- Holds the wheel on an orchard robot: it clamps the inner rings of two hub bearings on a fixed spindle.
- Datum: the outer bearing's outboard face.
- Spindle: aluminium, thread M130 × 1.5, ending 10 mm outboard of the datum.
- Bearing: 61826-2RS, 130 × 165 × 18 mm. The inner ring stands still and is about 140 mm across at its face. The seal round it turns with the outer ring.
- A turning cover surrounds the spindle's end, with a bore of 151 mm from 9 mm outboard.
- Side force: up to 2.6 kN, either way, with shocks.
- It must come off for a bearing change, with little room round it for a tool.
- Quantity: 120 a year.

The nut has to press on a still ring while a seal turns right beside it. So its clamping face is 138 mm across and ends about 1 mm inside the ring's edge all round, and a step 1 mm high keeps the body of 146 off the seal. A face of 143 mm would run about 1.5 mm past the ring's edge and could rub on the seal. The pin holes nick the face's edge, which does no harm.

Eight millimetres of height gives five turns of thread and ends 2 mm inside the spindle's end. The side force is small for such a large thread, so the height could be less; but a thin ring with a fine thread is easily crossed or bent.

There is no room for flats. Four 4 mm holes on a 138 mm circle take a pin spanner, and leave 2 mm of metal toward the rim.

Steel on an aluminium thread tends not to seize as aluminium on aluminium does, and a phosphate coat helps. Medium threadlocker secures it, in three drops only 2 mm across, set with a needle. In a gap of some 0.1 mm each wets about 50 mm² of thread; a drop straight from the bottle would wet several times as much. At some 10 MPa the three small ones hold 150 mm² × 10 MPa × 65 mm = 98 Nm beyond the tightening torque, which puts 0.7 kN on each of a spanner's two pins. Spread over the whole thread, 3270 mm², it would hold 2.1 kNm, and the pins would shear before the nut came off. It is turned from tube, with thread and clamping face cut in one chucking, so that the face presses evenly all round.

The model, in build123d:

```python
"""Bearing nut."""

import math
from build123d import *

def along(start, length, angle):
    return start[0] + length * math.cos(math.radians(angle)), start[1] + length * math.sin(math.radians(angle))


MAIN_BORE = 130
NUT_D = 146
NUT_H = 8
NUT_FACE_D, NUT_STEP = 138, 1  # the face stays on the bearing's inner ring, and the step clears the turning seal


def ring_of(count, pcd, start=0):
    return [along((0, 0), pcd / 2, start + 360 * k / count) for k in range(count)]


def section(*points):
    """The half section of a round piece, from (diameter, z); a third number chamfers that corner."""
    with BuildSketch(Plane.XZ) as sketch:
        Polygon(*[(p[0] / 2, p[1]) for p in points], align=None)
        for d, z, size in (p for p in points if len(p) > 2):
            chamfer(sketch.vertices().sort_by_distance((d / 2, z))[0], size)
    return sketch.sketch


def holes(d, at, plane=Plane.XY):
    """Holes right through, square to the plane."""
    with Locations(*[plane.location * Pos(x, y) for x, y in at]):
        Hole(d / 2)


NUT_HOLE, NUT_HOLES = 4, ring_of(4, (MAIN_BORE + NUT_D) / 2, 45)  # for a pin spanner
bore = MAIN_BORE

with BuildPart() as part:
    revolve(section((bore, 0), (NUT_FACE_D, 0), (NUT_FACE_D, NUT_STEP), (NUT_D, NUT_STEP, 0.5), (NUT_D, NUT_H, 0.5), (bore, NUT_H)), Axis.Z)
    holes(NUT_HOLE, NUT_HOLES)

result = part.part
```
